This gear takes a steering servo's load from the last pinion to the horn. Heights run up from its lower end.

- Lower bearing: its 10 mm outer ring, 0 to 2.5, turns with the gear.
- Upper bearing: 6 mm bore, 10.0 to 12.5.
- Pinion: 10 teeth, module 0.5, 20°, shift +0.4, 10.5 mm away, 1.8 to 7.1; ratio 3.2. Above it a 14 mm wheel turns up to 9.6.
- Sensor tongue: 2 × 3.5 mm, 2.5 to 4.5, no play allowed; midway between the stops its 3.5 mm side lies square to the line to the pinion.
- Horn: 25-tooth spline, 5.9 over 5.3 mm, ending at 17.4; M3 screw entering 4 mm.
- Stops: fixed aluminium shoulders from radius 5.2 outward, 7.1 to 10.0 high, to be met 95° either side of the direction facing away from the pinion.

Stall is 3.68 N m, with 184 N sideways at 17.9. Build 3,000 yearly.

Everything from wheel to spline is one piece of 16MnCr5, since any joint would have to carry 3.68 N m inside a 6 mm shaft. It is turned from both ends, the spline rolled, lug and slot milled, and the teeth hobbed. Wheel and lug are case-hardened, and both bearing fits ground.

The wheel has 32 teeth, 4.7 mm wide, for 460 N at its 8 mm pitch radius. Below it a skirt of 11.8 mm holds the bearing ring with a 0.9 mm wall. The slot above the bearing is 1.95 mm wide and nips the tongue.

Over the wheel the collar is only 6.6 mm across, to pass the 14 mm wheel's tips by 0.2 mm. The stop lug points the other way, 3 mm wide and out to radius 6.9.

The journal is 5.99 mm, a sliding fit in the upper bearing. The spline runs out into a 5.2 mm relief; with the M3 thread inside, torsion there is about 150 MPa.

The part in CadQuery (millimetres):

```python
"""Output gear."""

from math import acos, cos, pi, radians, sin, tan
import cadquery as cq

M3 = 3
M3_CORE = 2.5


class Teeth:
    def __init__(self, module, count, shift, addendum=0.9, pressure=20):
        self.module = module
        self.count = count
        self.shift = shift
        self.addendum = addendum
        self.pressure = pressure

    @property
    def pitch(self):
        return self.module * self.count / 2

    @property
    def tip(self):
        return self.pitch + self.module * (self.addendum + self.shift)

    @property
    def root(self):
        return self.pitch - self.module * (1.25 - self.shift)


SHIFT = 0.4
OUTPUT_WHEEL = Teeth(0.5, 32, -SHIFT)
BACKLASH = 0.015  # off the teeth of each gear
WHEEL_1_FACE = 0.8
WHEEL_3_FACE = 2.5
OUTPUT_FACE = 4.7
GEAR_1_LEVEL = 23.4
TRAIN_TOP = 34.2
GEAR_GAP = 0.4
END_PLAY = 0.15
WHEEL_2_LEVEL = GEAR_1_LEVEL + WHEEL_1_FACE + GEAR_GAP
WHEEL_3_LEVEL = TRAIN_TOP - WHEEL_3_FACE
OUTPUT_WHEEL_LEVEL = WHEEL_3_LEVEL - GEAR_GAP - OUTPUT_FACE
PRESS = 0.01
SLIDE = 0.01
LEAD_IN, SMALL_LEAD_IN, EDGE = 0.3, 0.15, 0.1
BEARING_BORE = 6
BEARING_D = 10
BEARING_WIDTH = 2.5
BEARING_RELIEF = 8.8
LOWER_BEARING_LEVEL, UPPER_BEARING_LEVEL = WHEEL_2_LEVEL, 34.6
JOURNAL_D = BEARING_BORE - SLIDE
SKIRT_D, COLLAR_D = 11.8, 6.6
SPLINE_TEETH, SPLINE_D, SPLINE_ROOT, SPLINE_LAND = 25, 5.9, 5.3, 0.08  # 25T servo spline, rolled vee teeth
SPLINE_LENGTH, SPLINE_TOP, SPLINE_BEVEL, SPLINE_RELIEF = 3.9, 42, 0.4, 0.5
SHAFT_TAPPED, SHAFT_DRILLED = 6, 7.5
TONGUE, TONGUE_NIP = 2, 0.05  # the slot nips the sensor's plastic tongue, so that it turns without play
SLOT_LENGTH, SLOT_WIDTH, SLOT_DEPTH, RELIEF_STEP = 5, TONGUE - TONGUE_NIP, 2, 0.2
STOP_RADIUS, STOP_WIDTH, STOP_EDGE = 6.9, 3, 0.3
POCKET_CORNER = 1.7


def level(z):
    return cq.Workplane("XY", origin=(0, 0, z))


def polar(radius, angle):
    return radius * cos(angle), radius * sin(angle)


def cylinder(diameter, height):
    """A cylinder standing on z = 0."""
    return level(0).circle(diameter / 2).extrude(height)


def stop_lug(height):
    """The output gear's collar with the stop lug on +x."""
    return (
        cq.Workplane("XY")
        .box(2 * STOP_RADIUS, STOP_WIDTH, height, centered=(False, True, False))
        .intersect(cylinder(2 * STOP_RADIUS, height))
        .edges("|Z").edges(">X").fillet(STOP_EDGE)
        .union(cylinder(COLLAR_D, height))
        .edges("|Z").filter(lambda e: 0 < e.Center().x < COLLAR_D / 2 and abs(e.Center().y) > EDGE)
        .fillet(POCKET_CORNER)
    )


def flank_angle(teeth, radius, thinner):
    """Half the angle that an involute tooth takes up at that radius."""
    pressure = radians(teeth.pressure)
    roll = acos(min(1, teeth.pitch * cos(pressure) / radius))
    thickness = teeth.module * (pi / 2 + 2 * teeth.shift * tan(pressure)) - thinner
    return thickness / (2 * teeth.pitch) + tan(pressure) - pressure - tan(roll) + roll


def gear_wheel(teeth, face):
    """Involute teeth, the first of them on +x."""
    foot = teeth.pitch * cos(radians(teeth.pressure))
    radii, step = (foot, (foot + teeth.tip) / 2, teeth.tip), 2 * pi / teeth.count
    half = flank_angle(teeth, foot, BACKLASH)
    outline = cq.Workplane("XY").moveTo(*polar(teeth.root, -half))
    for k in range(teeth.count):
        middle = step * k
        rising, falling = ([polar(r, middle + side * flank_angle(teeth, r, BACKLASH)) for r in radii] for side in (-1, 1))
        outline = (
            outline.lineTo(*rising[0])
            .threePointArc(rising[1], rising[2])
            .threePointArc(polar(teeth.tip, middle), falling[2])
            .threePointArc(falling[1], falling[0])
            .lineTo(*polar(teeth.root, middle + half))
            .threePointArc(polar(teeth.root, middle + step / 2), polar(teeth.root, middle + step - half))
        )
    return outline.close().extrude(face)


def spline_corners():
    """The 25T spline with a gap on +x."""
    root, tip, step = SPLINE_ROOT / 2, SPLINE_D / 2, 2 * pi / SPLINE_TEETH
    gap, land = SPLINE_LAND / 2 / root, SPLINE_LAND / 2 / tip
    tooth = (root, gap), (tip, step / 2 - land), (tip, step / 2 + land), (root, step - gap)
    return [polar(radius, step * k + angle) for k in range(SPLINE_TEETH) for radius, angle in tooth]


def turned(profile):
    """A half section, as (radius, z) points, revolved about z."""
    return cq.Workplane("XZ").polyline(profile).close().revolve(360, (0, 0), (0, 1))


def tapped_hole(thread, core, tapped, drilled):
    """A blind tapped hole going down from z = 0, ending in the drill's point."""
    point = drilled + core / 2 / tan(radians(70))
    return turned([(0, 0), (thread / 2, 0), (thread / 2, -tapped), (core / 2, -tapped), (core / 2, -drilled), (0, -point)])


GEAR_FOOT = OUTPUT_WHEEL_LEVEL - LOWER_BEARING_LEVEL
GEAR_TOP = GEAR_FOOT + OUTPUT_FACE
COLLAR_TOP = UPPER_BEARING_LEVEL - END_PLAY - LOWER_BEARING_LEVEL
SHAFT_END = SPLINE_TOP - LOWER_BEARING_LEVEL
SPLINE_FOOT = SHAFT_END - SPLINE_LENGTH
JOURNAL_TOP = SPLINE_FOOT - SPLINE_RELIEF
STOP_TOP = TRAIN_TOP - LOWER_BEARING_LEVEL
SLOT_MOUTH = BEARING_WIDTH + RELIEF_STEP

centre_hole = tapped_hole(M3, M3_CORE, SHAFT_TAPPED, SHAFT_DRILLED)

# Spline with its lead-in
edge = SPLINE_D / 2 - SPLINE_BEVEL
spline = (
    level(SPLINE_FOOT).polyline(spline_corners()).close().extrude(SPLINE_LENGTH)
    .cut(turned([(edge, SHAFT_END), (edge + 1, SHAFT_END - 1), (edge + 1, SHAFT_END)]))
)

# Skirt, wheel, stop lug, collar, journal and the relief that the spline runs out into
gear = (
    cylinder(SKIRT_D, GEAR_FOOT)
    .union(gear_wheel(OUTPUT_WHEEL, OUTPUT_FACE).translate((0, 0, GEAR_FOOT)))
    .union(stop_lug(STOP_TOP - GEAR_TOP).translate((0, 0, GEAR_TOP)))
    .union(cylinder(COLLAR_D, COLLAR_TOP))
    .union(cylinder(JOURNAL_D, JOURNAL_TOP).faces(">Z").edges().chamfer(SMALL_LEAD_IN))
    .union(cylinder(SPLINE_ROOT - EDGE, SPLINE_FOOT))
    .union(spline)
)

# Seat of the lower bearing and the slot that turns the sensor
gear = (
    gear.cut(cylinder(BEARING_D - PRESS, BEARING_WIDTH))
    .cut(cylinder(BEARING_RELIEF, SLOT_MOUTH))
    .faces("<Z").edges(cq.selectors.RadiusNthSelector(0)).chamfer(LEAD_IN)
    .cut(level(SLOT_MOUTH).slot2D(SLOT_LENGTH, SLOT_WIDTH, 90).extrude(SLOT_DEPTH))
)

# Thread of the horn screw
gear = gear.cut(centre_hole.translate((0, 0, SHAFT_END)))

result = gear
```
